- The handle of a basin mixer: lifts 25° for flow and swings 50° each way for temperature.
- Datum: tilt axis (along y) at the origin, lever shut, spout along +x; mm.
- Stem: 9 square, upright, top at z = 25. Its front has a groove at z = 15 for an M5 × 8 grub screw, which the lever must hold and give key access to.
- Under it: column and spout top at z = −3, column Ø48. A dome of radius 21.3 about z = −2 is cut off at z = 10, with a Ø30 opening. The stem's holder, Ø21, turns with the handle and reaches z = 9 in front; behind the axis its top slopes down to z = 5 at x = −7.5 and stays there to its back, which leaves room for the lift.
- Cap for the key hole: head Ø7 with a 45° underside, legs for a Ø5.5 hole, catches 5 behind the outer face.
- The hand pushes about 90 from the axis, with up to 100 N down or sideways.
- Top no higher than z = 44.
- Wet hands, cleaners, bright finish; 50,000 a year.

A hollow hub, a thin blade and a square socket in one visible piece suit zinc, pressure die-cast, polished and chromed. Only the screw and key holes are drilled.

The hub is Ø49, with a Ø44.6 bore that clears the dome by 1 mm. The blade reaches 92 mm from the axis and is 4 to 5 mm thick. With 4 mm as its mean, 100 N gives about 50 MPa at its root.

The skirt hangs 2 mm above the column. From 10 mm in front of the axis it rises backwards at 16°, so at full lift its rear edge still clears the column by 0.7 mm.

Inside, a 14 mm square boss holds the stem. The socket narrows from 9.35 to 9.08 mm, which is the die's draft and also takes up most of the play at the top. A lug in front gives the M5 screw about 7 mm of thread. Behind the key hole a pad thickens the wall to 4.8 mm for the cap's catches.

The model, in CadQuery:

```python
"""Lever. Heights are from the basin's deck, so the tilt axis, the brief's origin, is at z = 121 here."""

import math
import cadquery as cq

HEIGHT = 150
SPOUT_TOP = 118
DRAFT = 0.6
LEAN = math.tan(math.radians(DRAFT))
PIVOT_Z = 121
STEM_W = 9
STEM_H = 25
HUB_R = 24.5
LEVER = dict(r=HUB_R, foot=SPOUT_TOP + 2, top=HEIGHT, band=2.8, edge_r=0.8, blend=3, root=145, reach=67.5, nose=146, full=2, draft=DRAFT)
SKIRT_X, SKIRT_ANGLE, SKIRT_BLEND, SKIRT_EDGE_R = 10, 16, 30, 0.6
HUB_BORE, HUB_ROOF, BOSS_W, BOSS_Z, SOCKET_W = 44.6, 2.5, 14, 131, 9.35
SCREW_Z, SCREW_D, SCREW_L, SCREW_LUG_W = 136, 5, 8, 7.5  # M5
CAP_D = 7
CAP_HOLE = 5.5
CAP_GRIP = 5
CAP_L = 6.5
CAP_X = HUB_R - LEAN * (HEIGHT - LEVER["band"] - SCREW_Z)


def bernstein(n, t):
    return [math.comb(n, i) * t**i * (1 - t) ** (n - i) for i in range(n + 1)]


def skin_point(ribs, u, v=0):
    """The point at u along the ribs and v across them, on a rational Bezier patch."""
    point, total = cq.Vector(0, 0, 0), 0
    for (points, weights), across in zip(ribs, bernstein(len(ribs) - 1, v)):
        for p, weight, along in zip(points, weights, bernstein(3, u)):
            share = weight * across * along
            point, total = point + cq.Vector(*p) * share, total + share
    return point * (1 / total)


def rib_edge(rib):
    steps = [i / 48 for i in range(49)]
    (p0, p1, p2, p3), (w0, w1, w2, w3) = [cq.Vector(*p) for p in rib[0]], rib[1]
    tangents = [(p1 - p0) * (3 * w1 / w0), (p3 - p2) * (3 * w2 / w3)]
    return cq.Edge.makeSpline([skin_point([rib], u) for u in steps], tangents=tangents, parameters=steps, scale=False)


def curved_skin(ribs):
    points = [[skin_point(ribs, i / 48, j / 24) for i in range(49)] for j in range(25)]
    return cq.Face.makeSplineApprox(points, tol=1e-4, minDeg=3, maxDeg=8)


def sew(faces, shrink=5000):
    """A solid from its faces, sewn at a small scale so that the fixed sewing tolerance spans the gaps between splines."""
    shell = cq.Shell.makeShell([face.scale(1 / shrink) for face in faces])
    return cq.Solid.makeSolid(shell.scale(shrink)).fix()


def flowing_form(r, foot, top, band, edge_r, blend, root, reach, nose, full=1 / 3, draft=0):
    """A round post that bends over into a flat-topped arm with a round end. The arm's keel rises from root to nose;
    full is 1/3 for an elliptic belly and more for a flatter one."""
    edge, slope, lean, pull = top - band, (nose - root) / (reach - r), math.tan(math.radians(draft)), 0.45 * blend

    def rib(x, z, keel_x, keel_z, half=r, full=1 / 3, weight=1):
        """A half oval from one side, round the keel, to the other."""
        bulge = 1 + 1 / (3 * full)
        x1, z1 = x + (keel_x - x) * bulge, z + (keel_z - z) * bulge
        return [(x, -half, z), (x1, -half, z1), (x1, half, z1), (x, half, z)], [weight * w for w in (1, full, full, 1)]

    foot_r, neck_r = r - lean * (edge - foot), r - lean * (edge - root + blend)
    neck, shoulder = rib(0, edge, neck_r, root - blend), rib(0, edge, r + blend, root + slope * blend, full=full)
    end = rib(reach, edge, reach, nose, full=full)
    foot_back, foot_front = rib_edge(rib(0, foot, -foot_r, foot, foot_r)), rib_edge(rib(0, foot, foot_r, foot, foot_r))
    back = cq.Face.makeRuledSurface(foot_back, rib_edge(rib(0, edge, -r, edge)))
    front = cq.Face.makeRuledSurface(foot_front, rib_edge(neck))
    elbow = curved_skin([neck, rib(0, edge, neck_r, root - pull), rib(0, edge, r + pull, root + slope * pull, full=full), shoulder])
    arm = cq.Face.makeRuledSurface(rib_edge(shoulder), rib_edge(end))

    # the bow is shaped as deep as it is wide, then flattened to the arm's depth
    deep = r / (edge - nose)
    bow = curved_skin([
        rib(reach, edge, reach, edge - r, full=full),
        rib(reach + r, edge, reach + r, edge - r + slope * r * deep, full=full, weight=math.sqrt(0.5)),
        rib(reach + r, edge, reach + r, edge, 0, full),
    ])
    bow = bow.transformGeometry(cq.Matrix([[1, 0, 0, 0], [0, 1, 0, 0], [0, 0, 1 / deep, edge * (1 - 1 / deep)]]))

    deck = (
        cq.Workplane("XY", origin=(reach / 2, 0, edge))
        .slot2D(reach + 2 * r, 2 * r)
        .extrude(band)
        .edges(">Z")
        .fillet(edge_r)
    )
    sole = cq.Face.makeFromWires(cq.Wire.assembleEdges([foot_back, foot_front]))
    return cq.Workplane(obj=sew([*deck.faces("not <Z").vals(), back, front, elbow, arm, bow, sole]))


def make_lever_casting():
    floor, roof, pad_z = LEVER["foot"], HEIGHT - HUB_ROOF, SCREW_Z - CAP_D / 2 - 0.5

    def boss(x, z, length, width, corner_r):
        """A drafted block with round corners, from z up into the roof."""
        outline = cq.Sketch().rect(length, width).vertices().fillet(corner_r)
        return cq.Workplane("XY", origin=(x, 0, z)).placeSketch(outline).extrude(roof - z + 0.5, taper=-1)

    def on_skirt(edge):
        middle = edge.positionAt(0.5)
        return middle.z < BOSS_Z and math.hypot(middle.x, middle.y) > HUB_R - 1

    room = (
        cq.Workplane("XY", origin=(0, 0, floor))
        .circle(HUB_BORE / 2)
        .extrude(roof - floor, taper=1)
        .edges(">Z")
        .fillet(1.5)
    )

    # the skirt rises at the back, so that the lever can lift
    angle = math.radians(SKIRT_ANGLE)
    run = SKIRT_BLEND * math.tan(angle / 2)
    skirt = (
        cq.Workplane("XZ")
        .moveTo(-30, floor - 5)
        .lineTo(30, floor - 5)
        .lineTo(30, floor)
        .lineTo(SKIRT_X + run, floor)
        .tangentArcPoint((SKIRT_X - run * math.cos(angle), floor + run * math.sin(angle)), relative=False)
        .lineTo(-30, floor + (30 + SKIRT_X) * math.tan(angle))
        .close()
        .extrude(30, both=True)
    )
    lever = flowing_form(**LEVER).cut(room).cut(skirt)
    lever = lever.edges().filter(on_skirt).fillet(SKIRT_EDGE_R)

    # stem boss, screw lug and the pad behind the cap
    lug_l = STEM_W / 2 + SCREW_L
    stem_boss = boss(0, BOSS_Z, BOSS_W, BOSS_W, 2).union(boss(lug_l / 2, BOSS_Z, lug_l, SCREW_LUG_W, 1.5))
    pad = boss(CAP_X - CAP_GRIP + 0.2 + 3.4 / 2, pad_z, 3.4, CAP_D + 2, 0.8)
    socket = (
        cq.Workplane("XY", origin=(0, 0, BOSS_Z))
        .rect(SOCKET_W, SOCKET_W)
        .extrude(PIVOT_Z + STEM_H - BOSS_Z, taper=0.52)
    )
    return lever.union(stem_boss).union(pad).cut(socket)


key_hole = (
    cq.Workplane("XZ", origin=(CAP_X, 0, SCREW_Z))
    .polyline([
        (-CAP_X, 0),
        (-CAP_X, SCREW_D / 2),
        (-CAP_L, SCREW_D / 2),
        (-CAP_L, CAP_HOLE / 2),
        ((CAP_HOLE - CAP_D) / 2, CAP_HOLE / 2),
        (0.5, CAP_D / 2 + 0.5),
        (0.5, 0),
    ])
    .close()
    .revolve(360, (0, 0, 0), (1, 0, 0))
)

result = make_lever_casting().cut(key_hole)
```
